Body of a tool-less blank for one 19-inch rack unit, with a sliding release cap at each end. Millimetres: out from its middle, forward from the rail fronts, aside from the centreline.

- Rack: 9.5 square holes, 465.1 x 31.75 apart; opening 450 to 452; rails 1.5 to 3 thick; unit pitch 44.45.
- Latches by straight push.
- Cap at rest: rim 220.6 out, foot 3.4 forward; inside 39.2 wide, narrowing 2° a side, 30.1 forward, ending 239.3 out at the foot. It slides 3.2 inward to a stop and must spring back.
- Cap's barbs: 18.3 aside, backs 221.9 out, hooked 12°.
- Cap's sleeve: 21.6 wide; prongs 12 high, ending 216.6 out.
- Cap's nose, 224.05 out, up to 4.5 forward, frees the latch.
- Cap's return ribs: 15.8 aside, 234.3 out, from 28 forward.
- Finger hold beside each cap.
- 100 N on the face, or on a cap either way; V-0; 45 °C.
- At most one mould slide; 300,000 a year.

The latch sets the depth. Its hook must bend 3.3 mm past the rail, so it hangs on a leaf 1.9 mm thick from a roof almost 28 mm in front of the rails. That keeps the strain near 1% in flame-retardant PC/ABS as the hook snaps in. A full press on the cap strains the leaf more: the nose bends it 3.1 mm only 23.5 mm below the roof, which makes about 1.6%. PC/ABS takes that for the moment of a release, not as a lasting load.

The rest is a hollow shell, injection moulded with 2 mm face and side walls and 1.2 mm cross ribs. A closed pocket 26 mm deep beside each cap takes the finger.

Each end runs on as a neck inside the cap. Ramped lugs stop the barbs, keepers hang over the prongs, and two upright blades push the cap back. The shell's end wall stops it after 3.2 mm.

Two hooks would need two slides. A window above each hook lets the front half of the mould form it instead, and the cap covers the window.

Four cored posts fill the holes to 9 mm upright but only 6.8 mm along the panel, where the rails' spacing varies. End tabs spanning 448.5 mm centre the panel in the opening.

CAD program (build123d, mm):

```python
"""Panel."""

from math import cos, radians, tan
from build123d import *

def lean(run, angle):
    return run * tan(radians(angle))


def both_sides(half):
    return [*half, *[(-x, y) for x, y in reversed(half)]]


OUTWARD = (Align.CENTER, Align.MIN)
LENGTH, UNIT_H, OPENING = 482.6, 43.65, 450
HOLE_SPAN, HOLE_PITCH, SQUARE_HOLE = 465.1, 31.75, 9.5
PLAY, GLIDE, RAIL_PLAY = 0.3, 0.15, 0.75
BETWEEN_RAILS = OPENING / 2 - RAIL_PLAY
DEPTH, TAB_H, LIP_H = 41.2, 9.5, 3
FRONT = DEPTH - TAB_H
SHELL_W, SHELL_L, EDGE_R = 42.4, 435, 1.5
WALL, THIN_WALL, ROOT_R, INNER_R, LAND = 2, 1.6, 0.6, 0.8, 0.5
DRAFT, SLIGHT_DRAFT, FINE_DRAFT, SHUT_OFF = 2, 1, 0.5, 3
BEVEL_X, BEVEL_Y, BEVEL_ANGLE, RUN_OUT_ANGLE = -12.5, 174, 28, 31
UNDER_FACE = Plane.XY.offset(FRONT - WALL)
POCKET_IN, POCKET_KNEE, POCKET_OUT = 177.5, 190.5, 208
POCKET_W, POCKET_NOSE_W, POCKET_R = 28.5, 16.5, 2
POCKET_DEPTH, POCKET_DRAFT = 26, 2.5  # closed floor
RIB_T, RIB_H, RIB_PITCH, RIB_COUNT = 1.2, 4, 60, 6
RIB_REACH, GUSSET_H, ARCH_W, ARCH_H, ARCH_R = 19.9, 16, 12, 10, 15
TAB_X = SHELL_W / 2 - WALL
TAB_TIP_T, TAB_RIB_T, TAB_RIB_W = 1.5, 1.6, 3.2
MID_TAB_L, MID_TAB_SLANT = 9.5, 1
END_TAB_L, END_TAB_SLANT, TAB_LEAD = 14, 2.5, 2
LEDGE_END, LEDGE_W, LEDGE_R = 237.5, 41.4, 1
POST_D, POST_BORE, POST_H, POST_RIB_T, POST_LAND = 5, 2, 5.5, 1.3, 2
POST_UPRIGHT, POST_ALONG = 9, 6.8
TRAVEL, SOLE_Z = 3.2, LIP_H + 0.4
CAP_Y = SHELL_L / 2 - lean(SOLE_Z, DRAFT) + TRAVEL
CAP_X = SHELL_W / 2 - THIN_WALL
BARB, BARB_T, BARB_ANGLE = 1.3, 1.3, 12
PRONG_TOP = 12
COLLAR_END, HOOD_END, TRACK_W = 228.5, 235.9, 22
LUG_L, LUG_RAMP, LUG_TOP, LUG_LEAN = 1, 4, 20, 2.5
KEEPER_X, KEEPER_Y, KEEPER_T = 9, 218, 1.4
COLLAR_X, NECK_Z = CAP_X - BARB - PLAY, FRONT - THIN_WALL - GLIDE
NECK_TOP = Plane((0, CAP_Y, NECK_Z)).rotated((-FINE_DRAFT, 0, 0))
LEAF_Y, LEAF_T, LEAF_W, LEAF_R, RELIEF_W, RELIEF_L = 224, 1.9, 18, 1, 1.1, 2.9
WEDGE_BITE, WEDGE_DEPTH, WEDGE_ANGLE, TREAD, TREAD_ANGLE = 2.3, 2.65, 30, 1, 16
HOOK_H, RAMP_R, CORE_W, CORE_PITCH, CORE_COUNT = 9, 30, 2, 3.8, 3
LEAF_ROOT, CREST_Y, CREST_Z = NECK_Z - WALL, OPENING / 2 + WEDGE_BITE + TREAD, -WEDGE_DEPTH - lean(TREAD, TREAD_ANGLE)
CATCH = [(LEAF_Y, lean(CREST_Y - TREAD - LEAF_Y, WEDGE_ANGLE) - WEDGE_DEPTH), (CREST_Y - TREAD, -WEDGE_DEPTH), (CREST_Y, CREST_Z)]
BLADE_X, BLADE_Y, BLADE_W, BLADE_T, BLADE_TOP = 15.8, 235, 4.4, 1.5, 29.5


def bevel(inset):
    """What the bevel takes off the shell, moved in by inset."""
    run_out = BEVEL_Y + lean(UNIT_H, 90 - RUN_OUT_ANGLE)
    with BuildPart() as cut:
        with BuildSketch(Plane.XY.offset(FRONT)):
            Polygon((BEVEL_X, -BEVEL_Y), (BEVEL_X, BEVEL_Y), (BEVEL_X - UNIT_H, run_out), (BEVEL_X - UNIT_H, -run_out), align=None)
            if inset:
                offset(amount=inset / cos(radians(BEVEL_ANGLE)), kind=Kind.INTERSECTION)
        extrude(amount=-FRONT, taper=BEVEL_ANGLE)
    return cut.part


def shell(wall=0, end_wall=0, radius=EDGE_R):
    """The panel's outer form, or the room inside these walls."""
    with BuildPart() as form:
        with BuildSketch():
            Rectangle(SHELL_W - 2 * wall, SHELL_L - 2 * end_wall)
        extrude(amount=FRONT - wall, taper=DRAFT)
        fillet(form.edges().group_by(Axis.Z)[-1].filter_by(Axis.Y), radius)
        ends = form.faces().sort_by(Axis.Y)
        fillet((ends[0].edges() + ends[-1].edges()).filter_by_position(Axis.Z, LIP_H, DEPTH), ROOT_R)
        add(bevel(wall), mode=Mode.SUBTRACT)
    return form.part


def pockets(wall=0):
    """Both finger pockets, or the cups round them."""
    with BuildPart() as cups:
        with BuildSketch(Plane.XY.offset(FRONT)) as mouth:
            Polygon(*both_sides([(POCKET_NOSE_W / 2, POCKET_IN), (POCKET_W / 2, POCKET_KNEE), (POCKET_W / 2, POCKET_OUT)]), align=None)
            fillet(mouth.vertices(), POCKET_R)
            if wall:
                offset(amount=wall)
        extrude(amount=-POCKET_DEPTH - wall, taper=POCKET_DRAFT)
        fillet(cups.edges().group_by(Axis.Z)[0], ROOT_R + wall)
        mirror(about=Plane.XZ)
    return cups.part


def ribs():
    foot, crown = FRONT - WALL - GUSSET_H, FRONT - WALL - ARCH_H
    with BuildPart() as grid:
        # Cross ribs, arched into gussets on the side walls
        with BuildSketch(UNDER_FACE):
            with GridLocations(0, RIB_PITCH, 1, RIB_COUNT):
                Rectangle(2 * RIB_REACH, RIB_T)
        extrude(amount=-GUSSET_H, taper=FINE_DRAFT)
        with BuildSketch(Plane.XZ) as arch:
            Polygon(*both_sides([(RIB_REACH, foot), (ARCH_W / 2, crown)]), align=None)
            fillet(arch.vertices().group_by(Axis.Y)[-1], ARCH_R)
        extrude(amount=SHELL_L / 2, both=True, mode=Mode.SUBTRACT)
        # Lengthwise rib from pocket to pocket
        with BuildSketch(UNDER_FACE):
            Rectangle(RIB_T, 2 * POCKET_IN)
        extrude(amount=-RIB_H, taper=FINE_DRAFT)
        # Narrow ribs that run down the side walls behind the middle tabs
        with BuildSketch(UNDER_FACE):
            with GridLocations(2 * RIB_REACH - TAB_RIB_W - WALL / 2, MID_TAB_L - 2 * MID_TAB_SLANT - TAB_RIB_T, 2, 2):
                Rectangle(TAB_RIB_W + WALL / 2, TAB_RIB_T)
        extrude(amount=WALL - DEPTH, taper=FINE_DRAFT)
        add(bevel(WALL / 2), mode=Mode.SUBTRACT)
    return grid.part


def tab(start, end, start_slant, end_slant):
    tip_x = TAB_X + lean(TAB_H, FINE_DRAFT)
    with BuildPart() as plate:
        with BuildSketch(Plane.XZ):
            Polygon((TAB_X, 0), (tip_x, -TAB_H), (tip_x + TAB_TIP_T, -TAB_H), (TAB_X + WALL, 0), align=None)
        extrude(amount=LENGTH / 2, both=True)
        with BuildSketch(Plane.YZ):
            Polygon((start, 0), (start + start_slant, -TAB_H), (end - end_slant, -TAB_H), (end, 0), align=None)
        extrude(amount=UNIT_H, mode=Mode.INTERSECT)
    return plate.part


def end_tab():
    """A tab that centres the panel in the 450 opening of EIA-310; its chamfer leads it in past the rail's edge."""
    with BuildPart() as guide:
        add(tab(BETWEEN_RAILS - END_TAB_L, BETWEEN_RAILS, END_TAB_SLANT, lean(TAB_H, DRAFT)))
        with BuildSketch(Plane.YX):
            with Locations([(y, RIB_REACH - TAB_RIB_W) for y in (SHELL_L / 2 - THIN_WALL, BETWEEN_RAILS - WALL - PLAY)]):
                Rectangle(WALL, TAB_RIB_W, align=Align.MIN)
        extrude(amount=TAB_H, taper=DRAFT)
        split(bisect_by=Plane((0, BETWEEN_RAILS - lean(TAB_H, DRAFT) - TAB_LEAD, -TAB_H), z_dir=(0, -1, 1)))
    return guide.part


def post():
    """A ribbed pin for a 9.5 square hole of EIA-310: close in the rack's upright, looser along the panel for the rails' spacing."""
    with BuildPart() as pin:
        for size in ((POST_UPRIGHT, POST_RIB_T), (POST_RIB_T, POST_ALONG)):
            with BuildSketch():
                Rectangle(*size)
            extrude(amount=-POST_H, taper=FINE_DRAFT)
        with BuildSketch():
            Circle(POST_D / 2)
        extrude(amount=-POST_H, taper=DRAFT)
        with BuildSketch(Plane.XZ):
            Polygon((0, 0), (0, -POST_H), (POST_D / 4, -POST_H), (POST_UPRIGHT / 2, -POST_LAND), (SQUARE_HOLE / 2, 0), align=None)
        revolve(axis=Axis.Z, mode=Mode.INTERSECT)
    return pin.part


def post_bores():
    with BuildPart() as bores:
        with BuildSketch(Plane.XY.offset(WALL)):
            with GridLocations(HOLE_PITCH, HOLE_SPAN, 2, 2):
                Circle(POST_BORE / 2)
        extrude(amount=THIN_WALL - WALL - POST_H, taper=DRAFT)
    return bores.part


def neck(wall=0, roof=0):
    """The collar and hood at the far end, or the room inside these walls, which opens into the shell and toward the cap."""
    start = SHELL_L / 2 - 2 * WALL - wall
    with BuildPart() as form:
        for half, end, draft in ((COLLAR_X - wall, COLLAR_END - wall, DRAFT), (TRACK_W / 2 + THIN_WALL - wall, LENGTH / 2, SLIGHT_DRAFT)):
            with BuildSketch():
                with Locations((0, start)):
                    Rectangle(2 * half, end - start, align=OUTWARD)
            extrude(amount=FRONT, taper=draft)
        split(bisect_by=NECK_TOP.offset(-roof), keep=Keep.BOTTOM)
        if not wall:
            split(bisect_by=Plane((0, HOOD_END, 0), z_dir=(0, 1, lean(1, SHUT_OFF))), keep=Keep.BOTTOM)
    return form.part


def barb_back(x):
    """A point of the face where barb and lug meet; it is hooked, so that a pull draws them together."""
    return x, BARB_T + lean(CAP_X - x, BARB_ANGLE)


def side_rib(outline, height, angle):
    """A barb or lug that rises from the rails and leans inward by angle, while its hooked face keeps one draft."""
    inward = lean(1, angle)
    with BuildPart() as rib:
        with BuildSketch():
            Polygon(*outline, align=None)
        extrude(amount=height, dir=(-inward, lean(1, SLIGHT_DRAFT) + lean(inward, BARB_ANGLE), 1))
    return rib.part


def leaf_y(z):
    """The leaf's outer face."""
    return LEAF_Y - lean(z - CATCH[0][1], FINE_DRAFT)


def leaf_wide(profile):
    """A side profile, as wide as the leaf, which narrows toward its hook."""
    with BuildPart() as form:
        with BuildSketch(Plane.XZ):
            Polygon(*both_sides([(LEAF_W / 2 - lean(LEAF_ROOT - z, SHUT_OFF), z) for z in (-TAB_H, FRONT)]), align=None)
        extrude(amount=-LENGTH / 2)
        with BuildSketch(Plane.YZ):
            add(profile)
        extrude(amount=LEAF_W, both=True, mode=Mode.INTERSECT)
    return form.part


def window():
    """The opening in the hood above the hook, which the cap covers."""
    with BuildSketch() as profile:
        Polygon((leaf_y(FRONT), FRONT), *CATCH, (CREST_Y + lean(FRONT - CREST_Z, SHUT_OFF), FRONT), align=None)
    with BuildPart() as room:
        add(leaf_wide(profile.sketch))
        # Two round-ended reliefs let a tongue of the roof bend with the leaf
        with BuildSketch(NECK_TOP.offset(-WALL - PLAY)) as relief:
            Rectangle(LEAF_W + 2 * (PLAY + RELIEF_W), RELIEF_L + WALL, align=OUTWARD)
            Rectangle(LEAF_W + 2 * PLAY, RELIEF_L, align=OUTWARD, mode=Mode.SUBTRACT)
            fillet(relief.vertices().group_by(Axis.Y)[0], LAND)
        extrude(amount=2 * WALL, taper=-SHUT_OFF)
    return room.part


def leaf():
    """The leaf spring and its hook, whose ramp grows flatter as the leaf's force rises."""
    root, top = LEAF_ROOT + GLIDE, LEAF_ROOT + WALL / 2
    back, tip = leaf_y(root) - LEAF_T, (leaf_y(-HOOK_H) - LEAF_T + LAND, -HOOK_H)
    with BuildSketch() as profile:
        with BuildLine():
            Polyline(tip, (tip[0] - LAND, -HOOK_H), (back, root), (back - WALL, root), (back - WALL, top), (leaf_y(top), top),
                     *CATCH, (CREST_Y, CREST_Z - LAND))
            RadiusArc((CREST_Y, CREST_Z - LAND), tip, RAMP_R)
        make_face()
        fillet(profile.vertices().sort_by_distance((back, root))[0], LEAF_R)
    with BuildPart() as spring:
        add(leaf_wide(profile.sketch))
        # The ramp is cored out into ribs
        with BuildSketch(Plane.XY.offset(CREST_Z - 2 * LAND)):
            with Locations((0, LEAF_Y)), GridLocations(CORE_PITCH, 0, CORE_COUNT, 1):
                Rectangle(CORE_W, CREST_Y - LEAF_Y, align=OUTWARD)
        extrude(amount=-HOOK_H, taper=-FINE_DRAFT, mode=Mode.SUBTRACT)
    return spring.part


def return_springs():
    with BuildPart() as blades:
        with BuildSketch(Plane.XY.offset(WALL / 2)):
            with Locations((-BLADE_X, BLADE_Y), (BLADE_X, BLADE_Y)):
                Rectangle(BLADE_W, BLADE_T)
        extrude(amount=BLADE_TOP - WALL / 2, taper=FINE_DRAFT)
    return blades.part


def cap_mounts():
    """What keeps the far cap on its neck."""
    root, crest = COLLAR_X - PLAY, CAP_X - GLIDE
    with BuildPart() as mounts:
        # Ramped lugs spread the cap's sides as it goes on, and then stop its barbs
        with Locations((0, CAP_Y)):
            add(side_rib([barb_back(root), barb_back(crest), (crest, BARB_T + LUG_L), (root, BARB_T + LUG_L + LUG_RAMP)], LUG_TOP, LUG_LEAN))
        # Keepers hang over the cap's prongs
        with BuildSketch(Plane.XY.offset(LEAF_ROOT + WALL / 2)):
            with Locations((KEEPER_X, KEEPER_Y)):
                Rectangle(COLLAR_X - THIN_WALL - KEEPER_X + PLAY, KEEPER_T, align=(Align.MIN, Align.CENTER))
        extrude(amount=PRONG_TOP + GLIDE - LEAF_ROOT - WALL / 2, taper=FINE_DRAFT)
        mirror(about=Plane.YZ)
    return mounts.part


with BuildPart() as panel:
    # Lip, 1U high, and the ledges that run on under the caps and cover the rails' holes
    with BuildSketch():
        Rectangle(UNIT_H, 2 * BETWEEN_RAILS)
    extrude(amount=LIP_H, taper=FINE_DRAFT)
    with BuildSketch():
        RectangleRounded(LEDGE_W, 2 * LEDGE_END, LEDGE_R)
    extrude(amount=WALL, taper=FINE_DRAFT)
    # Hollow shell with a neck and a latch at each end
    add(shell())
    with PolarLocations(0, 2):
        add(neck())
    add(shell(WALL, THIN_WALL, INNER_R), mode=Mode.SUBTRACT)
    with PolarLocations(0, 2):
        add([neck(THIN_WALL, WALL), window()], mode=Mode.SUBTRACT)
        add([leaf(), cap_mounts()])
        add(return_springs())
    fillet(panel.edges(Select.NEW), ROOT_R)
    # Pockets and ribs
    add([pockets(THIN_WALL), ribs()])
    add(pockets(), mode=Mode.SUBTRACT)
    # Tabs
    with PolarLocations(0, 2):
        add([tab(-MID_TAB_L / 2, MID_TAB_L / 2, MID_TAB_SLANT, MID_TAB_SLANT), end_tab(), end_tab().mirror(Plane.XZ)])
    # Cored posts on the 465.1 x 31.75 hole pattern of EIA-310
    with GridLocations(HOLE_PITCH, HOLE_SPAN, 2, 2):
        add(post())
    add(post_bores(), mode=Mode.SUBTRACT)

result = panel.part
```
